- The hot tool that presses a transfer onto a cap, at up to 220 °C.
- Datum: axis of the padded form below at contact. The pad's radius is 74 mm, over ±66° and up to 77 mm deep.
- Artwork: 130 mm round the arc, 60 mm deep.
- A curved 600 W element, 2.5 mm thick, 84 mm deep and 100° long, lies on the back. Two 3 mm pins at y = ±30 on the crown locate it.
- Four posts with M6 screws at (±86, ±39) carry the tool; their seat is 51 mm above the axis. They can slide 0.6 mm in the part above.
- On the same level: a cut-out on two M3 screws at (-86, ±12), a probe on M3 at (86, 12) and an earth screw M4 at (-83, 25).
- Room: 126 mm deep, 197 mm wide, up to 90 mm above the axis with the element's stack.
- Load: 2,490 N upward on the face.
- 150 a year; ink and glue must wipe off.

Even heat and a quick warm-up ask for aluminium. At this volume it is milled from 6061 plate on both sides, then drilled and tapped, and its face gets a PTFE coat so that glue wipes off.

The face has the pad's own 74 mm radius and runs about 150 mm round the arc, 90 mm deep, so the artwork stays clear of the edges. Its ends are rounded to 2 mm to leave no mark on the cap.

The arch is 10 mm thick. It bridges the posts: 1,245 N x (86 - 32) mm = 67 N m at the crown, over (90 - 6) x 10² / 6 = 1,400 mm³ beside the pin holes, gives 48 MPa. In the T6 temper the alloy keeps roughly 75 MPa at 220 °C, so I would not go thinner. A PTFE coat sintered near 400 °C would anneal it to about 55 MPa cold, and less hot, which leaves the arch next to no reserve. So the coat must be a resin-bonded PTFE grade that cures at 230 °C or less and stands 220 °C in use.

Flat flanges, 10 mm thick and 188 mm across, take posts, sensors and earth on one level. A 6 mm fillet joins them to the arch. The pin holes stop 6 mm deep, so the face stays whole. Growth at a post is 94.4 x 23.6e-6 x 200 = 0.45 mm, inside the 0.6 allowed.

The model, in CadQuery:

```python
"""Heated platen."""

from math import sqrt
import cadquery as cq

SIDES = (1, -1)
HOT_R, HOT_CROWN, HOT_WALL, HOT_DEEP, HOT_LIP = 74, 324, 10, 90, (80, 287)  # the heights of crown and lip, like those below, count from the bench with the tool raised
HOT_AXIS = HOT_CROWN - HOT_R
HOT_BOTTOM, HOT_FLANGE, HOT_HALF, HOT_FILLET = 291, 301, 94, 6
ELEMENT_PINS = [(0, -30), (0, 30)]
ELEMENT_PIN_DEEP = 6
POSTS = [(x, y) for x in (-86, 86) for y in (-39, 39)]
SENSOR_X, SENSOR_Y = 86, 12  # cut-out and probe on the platen's flanges
HOT_EARTH = (-83, 25)


def both(point):
    return [(s * point[0], point[1]) for s in SIDES]


lip, low, flange = (z - HOT_AXIS for z in (HOT_LIP[1], HOT_BOTTOM, HOT_FLANGE))
outer = HOT_R + HOT_WALL
inner_x = sqrt(HOT_R**2 - lip**2)  # where the hot face meets the lip
outer_x = sqrt(outer**2 - flange**2)  # where the arch meets the flanges

platen = (
    cq.Workplane("XZ")
    .moveTo(inner_x, lip)
    .lineTo(HOT_LIP[0], lip)
    .lineTo(HOT_LIP[0], low)
    .lineTo(HOT_HALF, low)
    .lineTo(HOT_HALF, flange)
    .lineTo(outer_x, flange)
    .threePointArc((0, outer), (-outer_x, flange))
    .lineTo(-HOT_HALF, flange)
    .lineTo(-HOT_HALF, low)
    .lineTo(-HOT_LIP[0], low)
    .lineTo(-HOT_LIP[0], lip)
    .lineTo(-inner_x, lip)
    .threePointArc((0, HOT_R), (inner_x, lip))
    .close()
    .extrude(HOT_DEEP / 2, both=True)
)
for height, r in ((lip, 2), (flange, HOT_FILLET)):
    platen = (
        platen.edges("|Y")
        .edges(cq.selectors.BoxSelector((-HOT_R, -1, height - 0.1), (HOT_R, 1, height + 0.1)))
        .fillet(r)
    )

platen = (
    platen.copyWorkplane(cq.Workplane("XY", origin=(0, 0, flange)))
    .pushPoints(POSTS)
    .hole(6)  # M6
    .pushPoints([(-SENSOR_X, -SENSOR_Y), *both((SENSOR_X, SENSOR_Y))])
    .hole(3)  # M3
    .pushPoints([HOT_EARTH])
    .hole(4)  # M4
    .copyWorkplane(cq.Workplane("XY", origin=(0, 0, outer)))
    .pushPoints(ELEMENT_PINS)
    .hole(3.1, ELEMENT_PIN_DEEP)
)

result = platen
```
